- A cap that passes a fingertip's push to a small switch behind a metal panel.
- Depths from the panel's outer face, in mm. The panel is 1.2 thick and has three holes, diameter 10.7, in a row 12 apart, one for each cap.
- Switch plunger: diameter 3.5, on the hole's axis, top 3.7 deep. The switch's body starts 9.7 deep.
- Stroke 0.25 at about 3.2 N. The switch has its own stop and return spring.
- The cap must not fall out through the panel, and must never keep the switch pressed.
- Indoor use, unsealed.
- 30,000 a year.

A push of 3.2 N over 0.25 mm asks little of the material, so the cap is moulded in flame-retardant PC-ABS. It is 10 mm across, 0.35 mm clear of the hole all round, and domed to stand 1.6 mm out where the finger finds it.

A flange of 11.5 mm keeps it behind the panel and leaves 0.5 mm to the next cap. At rest the flange lies 0.6 mm behind the panel, so tolerances can't press the cap against it and hold the switch down.

The socket is 3 mm deep and slightly wider than the plunger. Six small ribs inside it are crushed by about 0.1 mm and grip without a tight bore. Its end stays 2.75 mm off the switch's body when pressed. A ring-shaped hollow between socket and skirt keeps the walls under 2 mm, so the dome sinks less as it cools.

The model, in CadQuery:

```python
"""Button. Domed cap. Crush ribs grip the plunger; its flange stands 0.6 behind the faceplate, so that the switch always returns."""

import math

import cadquery as cq

T = 1.2
BUTTON_D = 10
POST_H = 12
SWITCH_H = 9.5
CONTROLLER_Y = T + POST_H
BUTTON_SEAT, BUTTON_BACK = SWITCH_H - CONTROLLER_Y, -3  # top of the switch's plunger; back of the cap's flange

r, flange, socket = BUTTON_D / 2, -T - 0.6, BUTTON_SEAT - 3

# middle of the dome's arc, radius 9.5
dx, dz = r - 0.05, 1.6 - 0.2
chord = math.hypot(dx, dz)
sagitta = 9.5 - math.sqrt(9.5**2 - (chord / 2) ** 2)
dome_mid = (dx / 2 + sagitta * dz / chord, (1.6 + 0.2) / 2 + sagitta * dx / chord)

button = (
    cq.Workplane("XZ")
    .moveTo(0, 1.6)
    .threePointArc(dome_mid, (r - 0.05, 0.2))
    .lineTo(r, flange)
    .lineTo(r + 0.7, flange)
    .lineTo(r + 0.75, BUTTON_BACK)
    .lineTo(r - 1.1, BUTTON_BACK)
    .lineTo(r - 1.2, -0.7)
    .lineTo(2.95, -0.7)
    .lineTo(2.85, socket)
    .lineTo(1.88, socket)
    .lineTo(1.85, BUTTON_SEAT)
    .lineTo(1.1, BUTTON_SEAT)
    .lineTo(1, -0.3)
    .lineTo(0, -0.3)
    .close()
    .revolve(360, (0, 0, 0), (0, 1, 0))
)

rib = cq.Solid.makeCone(0.33, 0.4, BUTTON_SEAT - socket)
ribs = (
    cq.Workplane("XY", origin=(0, 0, socket))
    .polarArray(2, 0, 360, 6)
    .eachpoint(lambda loc: rib.moved(loc))
)

result = button.union(ribs)
```
